Under each side of a robot mower's cutting deck, rods running fore and aft keep shoes and sticks from the blades while grass still passes. Please design the innermost rod; 40,000 a year.

Datum is the plane of the blades. Their lowest face is 0.6 mm below it, and the rod has to pass beneath them. The deck offers two upright holes of 4.1 mm, 211.3 mm apart. They run through bosses from 3 mm below the datum to 12 mm above it. A push-on retaining washer, 1.3 mm high, holds each end on top of its boss.

At the lowest cut the ground is 20 mm below the datum. When a hump lifts the deck, one rod may carry 25 N at its middle. It is always wet and rubbed by soil.

A thin round rod stops a shoe and hardly presses the grass down. Stainless 304 wire, 4 mm thick, needs no coating that soil would wear off. It is cut and bent into a wide U on a wire bender.

The long run lies with its axis 7.5 mm below the blade plane. That leaves 5 mm between blade and rod, and 10.5 mm to the ground at the lowest cut. Both legs end 16 mm above the datum, 4 mm over the bosses, so the retaining washers have wire to grip.

The bends have a 5 mm radius and end 2.5 mm below the datum, just inside the mouths of the holes. There they wedge, and the rod cannot rise further toward the blades.

With 25 N at the middle, the bending stress is 25 × 211 / 4 / 6.28 = 210 MPa if the ends tilt freely, and half that if the holes hold them firmly. Soft 304 yields at about 205 MPa, so the wire is ordered cold drawn, with a yield strength of at least 350 MPa.

The model, in FreeCAD:

```python
"""Inner guard."""

import math
import FreeCAD as App
import Part
from FreeCAD import Vector

GUARDS = {"inner": ((110, 209), (-100, 186)), "middle": ((91, 220), (-90, 198)), "outer": ((74, 230), (-73, 212))}
GUARD_D, GUARD_BEND, GUARD_Z = 4, 5, (-7.5, 12)  # the bends wedge in the mouths of their holes
GUARD_OVER = 4  # end of a guard above its boss, for a push-on retainer


def guard_path(which):
    (front, rear), (low, high) = GUARDS[which], GUARD_Z
    length = math.dist(front, rear)
    return [Vector(0, 0, high + GUARD_OVER), Vector(0, 0, low), Vector(length, 0, low), Vector(length, 0, high + GUARD_OVER)]


points = guard_path("inner")
d = GUARD_D
radius = GUARD_BEND

start, corner1, corner2, end = points
along = Vector(radius, 0, 0)
up = Vector(0, 0, radius)
mid = radius * (1 - math.sqrt(0.5))  # middle of a bend, from its corner in x and z

path = Part.Wire([
    Part.makeLine(start, corner1 + up),
    Part.Arc(corner1 + up, corner1 + Vector(mid, 0, mid), corner1 + along).toShape(),
    Part.makeLine(corner1 + along, corner2 - along),
    Part.Arc(corner2 - along, corner2 + Vector(-mid, 0, mid), corner2 + up).toShape(),
    Part.makeLine(corner2 + up, end),
])
profile = Part.Wire([Part.makeCircle(d / 2, start, corner1 - start)])
rod = path.makePipeShell([profile], True, False)

result = rod
Part.show(result)
```
